This cover closes the drive bay under a moulded foam cabinet and keeps fingers off a belt and flywheel. Measure x from the cabinet's middle and y back from its front face. The bay is open from x = −320 to 387 and y = 80 to 466 mm. A base frame is already fitted below, open from x = −350 to 350 and y = 50 to 505 mm; the cover must come out through it for belt service. The frame's rail screens the bay beyond x = 350. The cover seats in a rebate 5 mm deep in the cabinet's underside, which at the seat runs from x = −340.7 to 347.7 and y = 55.3 to 490.7 mm, with 4 mm corners.

M4 inserts are at x = −310, 10 and 330, at both y = 67 and y = 479. Shrinkage moves them toward or away from the pattern's middle by up to 1 mm. A 75 W motor stands at x = 339, y = 273 and needs cooling air from below. The flywheel runs 6 mm above the cover. Build 600 a year, for a dry place.

A flat sheet does the job, so there is nothing to bend. I laser it from 1.21 mm galvanised steel, which needs no paint in a dry place under the cabinet.

At 686 × 433 mm it passes the frame's opening with at least 3.5 mm at every edge and still reaches past all six inserts. In the rebate it has 1.2 mm to spare all round, and needs it: shrinkage that draws the corner inserts in by 1 mm, 380 mm from the middle, also draws in the rebate's ends, 350 mm out, by 0.9 mm and its sides by 0.6 mm. That leaves 0.3 mm at each end and 0.6 mm at each side. A sheet of 687 × 434 mm, with 0.7 mm to spare, would be 0.2 mm too long at each end and jam. The screw holes are slots 4.5 mm wide with 2 mm between their end centres. Each points to the middle of the sheet, the way the inserts shift, so the screws always enter.

Cooling air comes in through twenty slots of 50 × 5 mm near the motor's end, in two rows to either side of the belt. Together they open about 4900 mm², and 5 mm is too narrow for a finger. The rim and the vent slots get a 0.3 mm chamfer on the outer face. During service hands close round the rim and meet its inner edge too, so that edge gets the same 0.3 mm chamfer: with the outer one alone, fingers would press on a sharp laser-cut edge.

The part in FreeCAD (millimetres):

```python
"""Bottom cover. The origin is the middle of its outer face, at x = 3.5 and y = 273 in the cabinet; z points up into the bay."""

import math

import FreeCAD as App
import Part
from FreeCAD import Vector

AXIS_Y = 273
BOTTOM_X = (-340, 347)
BOTTOM_Y = (56, 490)
BOTTOM_VENT_L = 50
SHEET = 1.21
EDGE_BREAK = 0.3  # on the cut edges that a hand meets, where a piece is too large to tumble
SHRINK_PLAY = 2
SHRINK_ROOM = 0.5  # taken off each edge, as shrinkage draws in the rebate too
CLEAR = {3: 3.4, 4: 4.5, 5: 5.5, 6: 6.6, 8: 9}
BOTTOM_SCREWS = [(x, y) for x in (-310, 10, 330) for y in (BOTTOM_Y[0] + 11, BOTTOM_Y[1] - 11)]
SLOT_W = 5


def mid(span):
    return sum(span) / 2


def size(span):
    return span[1] - span[0]


def slot(separation, width, x, y, angle):
    """A cutter through the sheet for a slot, with the distance between the centres of its ends."""
    a, r = separation / 2, width / 2
    outline = Part.Wire([
        Part.LineSegment(Vector(-a, -r, 0), Vector(a, -r, 0)).toShape(),
        Part.Arc(Vector(a, -r, 0), Vector(a + r, 0, 0), Vector(a, r, 0)).toShape(),
        Part.LineSegment(Vector(a, r, 0), Vector(-a, r, 0)).toShape(),
        Part.Arc(Vector(-a, r, 0), Vector(-a - r, 0, 0), Vector(-a, -r, 0)).toShape(),
    ])
    cutter = Part.Face(outline).extrude(Vector(0, 0, SHEET + 2))
    cutter.Placement = App.Placement(Vector(x, y, -1), App.Rotation(Vector(0, 0, 1), angle))
    return cutter


def shrink_slots(places):
    """Slots for M4 that point to the origin: the moulding's shrinkage moves its inserts along them."""
    return [slot(SHRINK_PLAY, CLEAR[4], x, y, math.degrees(math.atan2(y, x))) for x, y in places]


def open_edges(cover, vent_length):
    """The rim of a cover's both faces and the vent slots of its outer face, as wires."""
    face = min(cover.Faces, key=lambda f: f.CenterOfMass.z)
    rim = face.OuterWire
    inner_rim = max(cover.Faces, key=lambda f: f.CenterOfMass.z).OuterWire
    return [inner_rim] + [wire for wire in face.Wires if wire.isSame(rim) or abs(wire.BoundBox.YLength - vent_length) < 1]


BOTTOM_HOLES = [(x - mid(BOTTOM_X), y - AXIS_Y) for x, y in BOTTOM_SCREWS]
broken = True

length, width = size(BOTTOM_X) - 2 * SHRINK_ROOM, size(BOTTOM_Y) - 2 * SHRINK_ROOM
cover = Part.makeBox(length, width, SHEET, Vector(-length / 2, -width / 2, 0))
cover = cover.makeFillet(4, [edge for edge in cover.Edges if edge.BoundBox.ZLength > SHEET / 2])

vents = [  # air for the motor
    slot(BOTTOM_VENT_L - SLOT_W, SLOT_W, 250 + (i - 4.5) * 14, y, 90)
    for i in range(10)
    for y in (-120, 120)
]
cover = cover.cut(shrink_slots(BOTTOM_HOLES) + vents)

if broken:
    cover = cover.makeChamfer(EDGE_BREAK, [edge for wire in open_edges(cover, BOTTOM_VENT_L) for edge in wire.Edges])

result = cover
Part.show(result)
```
